- Fixed axle of a mower's hub motor; the wheel turns round it. Two per mower, 200,000 a year, in wet grass.
- Datum: the outer face of the mount on the chassis; outward is positive.
- Mount: bore 12.03 mm, reaching back to -52.5. A slot 1.5 mm deep across its back end keeps an anti-turn plate from turning; the plate, with a slot 10.15 mm wide for the axle, lies from -51 to -53, then an M12 x 1.25 nut, 6 mm thick.
- A loose spacer sleeve, bore 12.1, fills 0 to 13.
- Bearings of 12 mm bore and 8 mm width lie at 13 to 21 and 41 to 49.
- The stator's hub, bore 15 mm with a flat 6.5 mm from the axis, lies at 31 to 40.
- Four motor leads, 1.5 mm each, must pass from the inner end to the windings, leaving sideways at 26 through a 7 mm rubber bush.
- Loads: 6 N m from the motor; a shock of 310 N across the axle at 62.

Everything threads on from the two ends, so the diameters fall from the middle outward: a 17 mm collar from 21 to 31, the stator's 15 mm seat, then 12 mm for both bearings and the mount. The nut pulls inner bearing and sleeve between collar and mount.

The leads need a bore. Four of them fill a circle of about 4 mm, so 6 mm is enough. The shock bends the axle at the mount with 310 N x 62 mm = 19.2 N m; the 12 by 6 mm section (159 mm³) sees 121 MPa, about half of the yield.

Stainless 303 resists the wet and cuts freely. Heavy-wall tube saves drilling the long bore. After turning, two flats 10 mm across are milled for the plate, leaving 2 mm of wall, and one for the stator. The 7 mm lead hole is drilled into the collar, where the wall is thickest.

The part in build123d (millimetres):

```python
"""Axle. z runs outward along it from the mower's middle; the mount's outer face, the brief's datum, is at z = 141."""

import math
from build123d import *

DRAFT = 1
LEAD_BUSH_D = 7
INNER_BEARING = 154
OUTER_BEARING = 182
AXLE_D = 12
AXLE_BORE = 6
AXLE_END = 79
AXLE_FLATS = 10
STATOR_SEAT = 15
STATOR_FLAT = 6.5
STATOR_HUB = 172
AXLE_LEAD = 167
PLATE_Z = 90


def slope(degrees):
    return math.tan(math.radians(degrees))


def oblong(wide, long, radius=0, x=0, y=0):
    return [(x + a * wide / 2, y + b * long / 2, radius) for a, b in ((-1, -1), (1, -1), (1, 1), (-1, 1))]


def outline(corners, z=0, inset=0, at=Plane.XY):
    """The sketch of an outline at height z over the plane, moved inward by inset."""
    points = [Vector(c[0], c[1], z) for c in corners]
    hand = math.copysign(1, sum(a.X * b.Y - a.Y * b.X for a, b in zip(points, points[1:] + points[:1])))
    turns = []
    for k, (p, corner) in enumerate(zip(points, corners)):
        a, b = (p - points[k - 1]).normalized(), (points[(k + 1) % len(points)] - p).normalized()
        p += Vector(-a.Y - b.Y, a.X + b.X) * (hand * inset / (1 + a.dot(b)))
        if len(corner) > 2 and corner[2]:
            radius = max(corner[2] - inset * hand * math.copysign(1, a.cross(b).Z), 0.3)
            half = math.acos(a.dot(b)) / 2
            turns.append([p - a * radius * math.tan(half), p + (b - a).normalized() * radius * (1 / math.cos(half) - 1), p + b * radius * math.tan(half)])
        else:
            turns.append([p])
    edges = []
    for turn, following in zip(turns, turns[1:] + turns[:1]):
        edges += [Edge.make_three_point_arc(*turn)] if len(turn) == 3 else []
        edges.append(Edge.make_line(turn[-1], following[0]))
    return at * Face(Wire(edges))


def lofted(*sketches, ruled=True):
    return Solid.make_loft([s.outer_wire() for s in sketches], ruled)


def block(corners, start, end, inset=0, draft=DRAFT, at=Plane.XY):
    """An outline drawn from start to end; it narrows on the way by the draft."""
    if not draft:
        return Solid.extrude(outline(corners, start, inset, at), at.z_dir * (end - start))
    return lofted(outline(corners, start, inset, at), outline(corners, end, inset + abs(end - start) * slope(draft), at))


def section(profile):
    """The sketch of a turned profile of corners (r, z)."""
    return outline(profile, at=Plane.XZ)


def turned(profile, x=0, y=0):
    return Solid.revolve(section(profile), 360, Axis.Z).moved(Location((x, y, 0)))


r, bore, end, shoulder = AXLE_D / 2, AXLE_BORE / 2, OUTER_BEARING + 8, INNER_BEARING + 8
lead_way = turned([(0, 10), (LEAD_BUSH_D / 2, 10), (LEAD_BUSH_D / 2, 0), (0, -LEAD_BUSH_D / 2 * slope(20))])
with BuildPart() as axle:
    revolve(section([(bore, AXLE_END), (r - 0.9, AXLE_END), (r, AXLE_END + 0.9), (r, shoulder), (8.5, shoulder), (8.5, STATOR_HUB), (STATOR_SEAT / 2, STATOR_HUB), (STATOR_SEAT / 2, OUTER_BEARING - 0.7),
                     (STATOR_SEAT / 2 - 0.5, OUTER_BEARING - 0.2), (r, OUTER_BEARING - 0.2), (r, end - 0.5), (r - 0.5, end), (bore, end)]), Axis.Z)
    flats = [block(oblong(4, 14, x=side * (AXLE_FLATS / 2 + 2)), AXLE_END, PLATE_Z + 1, draft=0) for side in (1, -1)]
    add([*flats, block(oblong(4, 14, x=STATOR_FLAT + 2), STATOR_HUB, OUTER_BEARING, draft=0)], mode=Mode.SUBTRACT)
    add(lead_way.rotate(Axis.Y, 90).moved(Location((0, 0, AXLE_LEAD))), mode=Mode.SUBTRACT)  # the leads come out to the windings

result = axle.part
```
